In a servo's gearbox a small pinion turns at about 1,140 rpm on a fixed, greased 3.5 mm pin and passes on up to 0.077 N m. From the shim it stands on (z 0), it must carry and be driven by a thin wheel, 16.3 mm across, between z 0.2 and 1.6, and mesh with a 65-tooth wheel of module 0.3, 13.2 mm away between z 2.5 and 4.6; the next shim on the pin begins at z 5.4. The gearbox works from -40 to 80 °C, and 12,000 pinions a year are called for.

The centre distance fixes the teeth: 2 x 13.2 / 0.3 - 65 = 23. They run more often than the wheel's and the bore rubs on a hard pin, so the pinion is of 16MnCr5, hobbed and case-hardened, with a ground bore of 3.53 mm.

The thin wheel is a separate piece, because a hob couldn't cut these teeth right up to its face. The hob runs through the whole length of the pinion instead. At the lower end the teeth are turned down from 7.5 to 6.8 mm over 1.6 mm. This stub presses into a matching toothed hole, so the torque passes through teeth and not by friction alone, and the step above it sets the wheel's height.

The stub is 0.2 mm longer than the wheel is thick, so the pinion rubs on the shim and the wheel doesn't. A length of 5.3 mm leaves 0.1 mm under the next shim.

The part in build123d (millimetres):

```python
"""First pinion."""

import math
from collections import namedtuple
from build123d import *

BACKLASH = 0.03
Gear = namedtuple("Gear", "module teeth shift backlash angle", defaults=(0, BACKLASH, 20))
PINION_1 = Gear(0.3, 23)


def tip_d(gear):
    return gear.module * (gear.teeth + 2 + 2 * gear.shift)


CENTRE_PIN_D = 3.5
RUN_1 = 0.03
GEAR_EDGE = 0.15
PINION_1_L = 5.3
STUB_1_D = 6.8
STUB_1_L = 1.6
EDGE = 0.3


def polar(radius, angle):
    return radius * math.cos(angle), radius * math.sin(angle)


def toothed(gear, outside=None, play=0):
    """Involute teeth, the first on +x; outside sets their tip diameter, and play is added on flanks and roots."""
    pressure = math.radians(gear.angle)
    pitch = gear.module * gear.teeth / 2
    base, tip = pitch * math.cos(pressure), (outside or tip_d(gear)) / 2
    root = pitch - gear.module * (1.25 - gear.shift) + play
    thick = gear.module * (math.pi / 2 + 2 * gear.shift * math.tan(pressure)) - gear.backlash + 2 * play

    def half(radius):
        roll = math.acos(min(base / radius, 1))
        return thick / (2 * pitch) + math.tan(pressure) - pressure - math.tan(roll) + roll

    radii = (root, (root + tip) / 2, tip)
    step = 2 * math.pi / gear.teeth
    with BuildSketch() as outline:
        with BuildLine():
            for k in range(gear.teeth):
                rise = [polar(r, k * step - half(r)) for r in radii]
                fall = [polar(r, k * step + half(r)) for r in radii]
                ThreePointArc(*rise)
                ThreePointArc(rise[-1], polar(tip, k * step), fall[-1])
                ThreePointArc(*fall)
                ThreePointArc(fall[0], polar(root, (k + 0.5) * step), polar(root, (k + 1) * step - half(root)))
        make_face()
    return outline.sketch


def turned(outline):
    """A half section of (diameter, z) corners, to revolve about z."""
    with BuildSketch(Plane.XZ) as section:
        Polygon(*[(d / 2, z) for d, z in outline], align=None)
    return section.sketch


def pinion_outline(gear, length, stub_d=None, stub_l=0):
    """A pinion's outside, from its stub to its free end."""
    d, e = tip_d(gear), GEAR_EDGE
    stub = [(stub_d - 2 * EDGE, 0), (stub_d, EDGE), (stub_d, stub_l), (d, stub_l)] if stub_d else [(d - 2 * e, 0), (d, e)]
    return stub + [(d, length - e), (d - 2 * e, length)]


def pinion(gear, bore, length, *stub):
    e = GEAR_EDGE
    section = turned(pinion_outline(gear, length, *stub) + [(bore + 2 * e, length), (bore, length - e), (bore, e), (bore + 2 * e, 0)])
    teeth = toothed(gear, tip_d(gear) + 0.1)
    with BuildPart() as part:
        revolve(section, Axis.Z)
        extrude(teeth, amount=length, dir=(0, 0, 1), mode=Mode.INTERSECT)
    return part.part


result = pinion(PINION_1, CENTRE_PIN_D + RUN_1, PINION_1_L, STUB_1_D, STUB_1_L)
```
